Needles in a propeller shaft's universal joint need a closed outer housing, held in the ear of a yoke. There are eight in a shaft, so 160,000 a year.

From the joint's centre, outward:
- the cross has a flat shoulder at 16 mm, then a 15.95 mm trunnion ending at 31.99;
- the ear has a 26 mm bore from 24.5 to 38.5 mm, and the housing enters from outside;
- 23 needles, 2.5 x 11.8 mm, run on the trunnion with 0.05 mm of play;
- a thrust washer, 20 mm across and 1 thick, covers the trunnion's end;
- a seal in a steel case, 23.9 mm in diameter and 2.8 long, closes the inner end;
- a C-shaped retaining ring, 1.35 to 1.65 mm thick with a 23.7 mm free bore, bears on the ear at 24.5 and must stop the housing moving outward.

The side load is 12.1 kN, rarely 24.1. It must not turn in the ear.

The bore is a rolling track, so the cup is 16MnCr5, case-hardened and ground inside and out. At 160,000 a year, cold extrusion gives the closed shape with little waste. The undercuts are turned afterwards.

Trunnion, two needles and play add up to a 21 mm race. The outside is 26.025 mm, tight enough in the ear not to turn. A small chamfer at the mouth starts it in the bore.

The cup is 19 mm long, with its mouth 17 mm from the joint's centre, 1 mm clear of the shoulder. The 3 mm floor has a ground land, 14 mm across, for the washer, and a relief round it where the race runs out.

In the mouth, a recess 23.8 mm across and 3 deep grips the seal's case by 0.1 mm. The ring's groove is 24 mm in diameter and 1.7 wide, so it takes every thickness of ring and leaves 1.5 mm of wall over the race.

The part in FreeCAD (millimetres):

```python
"""Bearing cup. The outer race; its mouth is at Z = 0."""

import FreeCAD as App
import Part
from FreeCAD import Vector

EAR_IN = 24.5
EAR_BORE = 26
SPAN, CUP_D = 72, EAR_BORE + 0.025
MARK_D, MARK_W, MARK_DEPTH, PIP_D = 16, 1, 0.35, 1.2  # the ring and the pip on the end of a cup
CUP_L, CUP_BORE, CUP_FLOOR, CUP_CHAMFER = 19, 21, 3, 0.5
LAND_D, LAND_H = 14, 0.3  # the ground middle of the cup's floor
GROOVE_D, GROOVE_W = 24, 1.7  # takes snap rings 1.35 to 1.65 thick, in steps of 0.01, which centre the cross and set its end play
RECESS_D, RECESS_L = 23.8, 3  # in the cup's mouth, for the case of the seal
RING_T = 1.5
CUP_MOUTH = SPAN / 2 - CUP_L
GROOVE_TOP = EAR_IN - CUP_MOUTH - RING_T + GROOVE_W


def turned(profile):
    """A round body from points (place along the axis, diameter)."""
    points = [Vector(d / 2, 0, z) for z, d in profile]
    face = Part.Face(Part.makePolygon(points + points[:1]))
    return face.revolve(Vector(0, 0, 0), Vector(0, 0, 1), 360)


def cup_end():
    """The closed end of a cup, from its ring to the axis."""
    return [(CUP_L, MARK_D + MARK_W), (CUP_L - MARK_DEPTH, MARK_D), (CUP_L, MARK_D - MARK_W), (CUP_L, PIP_D), (CUP_L - MARK_DEPTH, 0)]


def cup_floor():
    """A land for the thrust washer, and round it a relief in which the race runs out."""
    land = CUP_L - CUP_FLOOR
    return [(land, 0), (land, LAND_D), (land + LAND_H, LAND_D + 4 * LAND_H),
            (land + LAND_H, CUP_BORE - 2 * LAND_H), (land, CUP_BORE)]


recess = [(RECESS_L, CUP_BORE), (RECESS_L, RECESS_D), (0, RECESS_D)]
groove = [(GROOVE_TOP - GROOVE_W, CUP_D), (GROOVE_TOP - GROOVE_W, GROOVE_D), (GROOVE_TOP, GROOVE_D), (GROOVE_TOP, CUP_D)]
cup = turned([*cup_floor(), *recess, (0, CUP_D - CUP_CHAMFER), (CUP_CHAMFER, CUP_D), *groove,
              (CUP_L - CUP_CHAMFER, CUP_D), (CUP_L, CUP_D - 2 * CUP_CHAMFER), *cup_end()])

result = cup
Part.show(result)
```
